A magnetic buckle closes each thigh cuff in front. To open it, the wearer must lift the buckle's upper half, often with gloves on. Give him something to pull.

The datum is the end of the cuff's upper layer; measure away from the buckle, round to the inner thigh.
- The buckle's rear edge is 10 mm beyond the datum, on the other side.
- Webbing 25 mm wide, two plies thick, runs from the buckle to 52 mm and is sewn to the cuff. Your part lies on it.
- A keeper starts at 52 mm.
- The cuff is 56 mm high here, and bends round the thigh at a radius of about 60 mm. All these places are measured at that radius; the top of the webbing lies at 69 mm.

The only load is the pull of a few fingers. Mud, rain and washing must not make the part curl or fray. Two per suit: 6,000 a year.

Gloved fingers need an edge that stands by itself, so I use coated polyester weave, two plies bonded to 1 mm. It is stiff enough to grip and doesn't fray easily when wet.

The tab is 55 mm long and 44 mm wide, which keeps it inside the 56 mm cuff. It starts 5 mm from the cuff's end and stops at 52 mm, where the keeper begins; on top of the webbing, at 69 mm radius, those 47 mm become 55 mm. If it is sewn only in its last 10 mm, about 45 mm stays free to get hold of.

Towards the buckle it tapers over 14 mm to a blunt nose 20 mm wide, so that the fingers find the right end by feel. The shoulders have 8 mm radii and the nose 3 mm, as sharp corners would curl. The outline is cut on a CNC table, from the tab unrolled to its 55 mm; the outline in the program is only 50 mm long, and is stretched where the tab bends.

CAD program (FreeCAD, mm):

```python
"""Cuff tab. The tab at the cuff's end, by whose tapered, blunt nose its buckle is pulled open.

The origin is on the outer side of the thigh, on the face of the cuff's lower layer, with x forward and z outward.
The brief's datum lies 200 mm from there, round the front of the thigh.
"""

import math
import FreeCAD as App
import Part
from FreeCAD import Vector

MESH = 3  # polyester spacer mesh; all levels count from its outer face
LINING = 0.5
WEAVE = 1
TAPE = 0.5
BINDING = 1.5
WEB = 1.2
PLY = WEB + 0.1  # from one layer of webbing to the next
INSIDE = -MESH - LINING  # the face on the wearer
BOUND = INSIDE - TAPE  # the same at a bound edge
SEAM = 10
CUFF_SIDE, CUFF_CORNER_R, CUFF_FRONT, CUFF_FRONT_R = 24, 56, 80, 65  # from the hanger round the front
CUFF_LAP = BINDING - BOUND  # the inner end lies on the outer
TAB_W, TAB_NOSE, TAB_FROM, TAB_TO = 44, 14, 28, 60  # width, length of the taper; where it starts to bend and where it ends, past the flat in front

CORNER_R, SHOULDER_R, NOSE_R = 2, 8, 3  # at the end, where the taper starts, and at the nose
SHOULDER = -4  # where the taper starts, from the bend
TIP = SHOULDER - TAB_NOSE

radius = CUFF_FRONT_R - CUFF_LAP  # lengths round the bend are measured here
inner = radius + CUFF_LAP + BINDING + PLY + WEB
outer = inner + WEAVE
end = TAB_TO - TAB_FROM


def bend(r, run):
    """A point on the tab's right edge, r from the axle of the bend and run past its start."""
    return Vector(r * math.sin(run / radius), -TAB_W / 2, r * math.cos(run / radius))


def corner_section(height):
    """What is cut from a corner of the end, at a height above the axle. It widens with the distance from the axle."""

    def point(x, y):
        return Vector(height * math.tan(x / radius), y, height)

    side, middle = TAB_W / 2, TAB_W / 2 - CORNER_R
    turns = [math.pi / 2 * k / 12 for k in range(13)]
    points = [point(CORNER_R * math.sin(t), middle + CORNER_R * math.cos(t)) for t in turns]
    curve = Part.BSplineCurve()
    curve.interpolate(points)
    outside = Part.makePolygon([
        points[-1],
        point(CORNER_R + 1, middle),
        point(CORNER_R + 1, side + 1),
        point(0, side + 1),
        points[0],
    ])
    return Part.Wire([curve.toShape()] + outside.Edges)


def upright_edges(shape, x):
    """The edges through the thickness of the flat part, at x."""
    return [e for e in shape.Edges
            if abs(e.Length - WEAVE) < 1e-4 and abs(e.CenterOfMass.x - x) < 1e-4]


# The strip, with the axle of the bend on the y axis
tip_inner = Vector(TIP, -TAB_W / 2, inner)
tip_outer = Vector(TIP, -TAB_W / 2, outer)
profile = Part.Wire([
    Part.LineSegment(tip_inner, bend(inner, 0)).toShape(),
    Part.Arc(bend(inner, 0), bend(inner, end / 2), bend(inner, end)).toShape(),
    Part.LineSegment(bend(inner, end), bend(outer, end)).toShape(),
    Part.Arc(bend(outer, end), bend(outer, end / 2), bend(outer, 0)).toShape(),
    Part.LineSegment(bend(outer, 0), tip_outer).toShape(),
    Part.LineSegment(tip_outer, tip_inner).toShape(),
])
tab = Part.Face(profile).extrude(Vector(0, TAB_W, 0))

# The tapered nose
for side in (-1, 1):
    taper = Part.makePolygon([
        Vector(SHOULDER, side * TAB_W / 2, inner - 1),
        Vector(TIP, side * SEAM, inner - 1),
        Vector(TIP, side * TAB_W / 2, inner - 1),
        Vector(SHOULDER, side * TAB_W / 2, inner - 1),
    ])
    tab = tab.cut(Part.Face(taper).extrude(Vector(0, 0, WEAVE + 2)))
tab = tab.makeFillet(SHOULDER_R, upright_edges(tab, SHOULDER))
tab = tab.makeFillet(NOSE_R, upright_edges(tab, TIP))

# The round corner of the end
corner = Part.makeLoft([corner_section(inner - 1), corner_section(outer + 1)], True, True)
corner.rotate(Vector(0, 0, 0), Vector(0, 1, 0), math.degrees((end - CORNER_R) / radius))
tab = tab.cut(corner)

# The half with the round corner, and its mirror image
half = tab.common(Part.makeBox(2 * outer, TAB_W, 2 * outer, Vector(-outer, 0, 0)))
tab = half.fuse(half.mirror(Vector(0, 0, 0), Vector(0, 1, 0))).removeSplitter()

# Round the front of the thigh
axle = Vector(CUFF_SIDE + CUFF_CORNER_R - radius, 0, -CUFF_CORNER_R - CUFF_FRONT)
turn = App.Rotation(Vector(0, 1, 0), 90 + math.degrees(TAB_FROM / radius))
result = tab.transformed(App.Placement(axle, turn).toMatrix())
Part.show(result)
```
